A microscope's head turns in a ring of 32.5 mm inner radius, and this part locks it by hand from the side. Measured from the head's axis, the ring has an M4 thread from 32.5 to 39 mm, and the aluminium spigot inside has a groove 4.4 mm wide with its floor at 31 mm; the head's underside sweeps past 7.5 mm above the thread's axis. Finger and thumb give about 150 N mm, the lock must withstand 250 N mm about the head's axis with a friction of 0.2, and 10,000 a year are used indoors.

Finger torque on an M4 thread gives about 150 / (0.2 x 4) = 190 N. The spigot is then gripped at the groove's floor and at the ring's far side: 190 x 0.2 x (31 + 32.5) = 2,400 N mm, almost ten times the need. M4 is therefore ample.

The screw is turned from C360 brass bar, which cuts fast and does not rust, and is chromed. From the tip to the underside of its head it measures 9.5 mm. The groove's floor lies 8 mm inside the boss face, so 1.5 mm stays free and the tip always clamps first. The tip is chamfered to 3 mm, which enters the groove. It meets the round floor along a 3 mm line, where 190 N press with about 170 MPa, too little to dent the aluminium.

The grip is 10 mm across and 6 mm long. It passes 2.5 mm below the turning head.

The part in FreeCAD (millimetres):

```python
"""Thumbscrew, upright on its own axis: z = 0 is the underside of the grip, 40.5 mm from the microscope head's axis when clamped, and the tip points down."""

import FreeCAD as App
import Part
from FreeCAD import Vector

PITCH = {1.6: 0.35, 2: 0.4, 2.5: 0.45, 3: 0.5, 4: 0.7}
THUMB_M = 4


def profile(*points):
    """A lathe profile of (r, z); a third number breaks that corner by so much."""
    out = []
    for before, p, after in zip((points[-1], *points), points, (*points[1:], points[0])):
        here = Vector(p[0], 0, p[1])
        if len(p) > 2:
            for q in (before, after):
                out.append(here + (Vector(q[0], 0, q[1]) - here).normalize() * p[2])
        else:
            out.append(here)
    return out


def spigot(d, pitch, length):
    """A male thread that hangs below z = 0, with its chamfer and its relief."""
    root = d / 2 - 0.7 * pitch
    return [(root, -length), (d / 2, 0.7 * pitch - length), (d / 2, -2 * pitch), (root, -2 * pitch), (root, 0)]


THUMB_L, THUMB_D, THUMB_H = 9.5, 10, 6
THUMBSCREW = profile((0, -THUMB_L), *spigot(THUMB_M, PITCH[THUMB_M], THUMB_L), (THUMB_D / 2, 0, 0.5), (THUMB_D / 2, THUMB_H, 0.5), (0, THUMB_H))


def turn(points):
    """Revolves a profile of (r, z)."""
    section = Part.Face(Part.makePolygon(points + [points[0]]))
    return section.revolve(Vector(0, 0, 0), Vector(0, 0, 1), 360)


result = turn(THUMBSCREW)
Part.show(result)
```
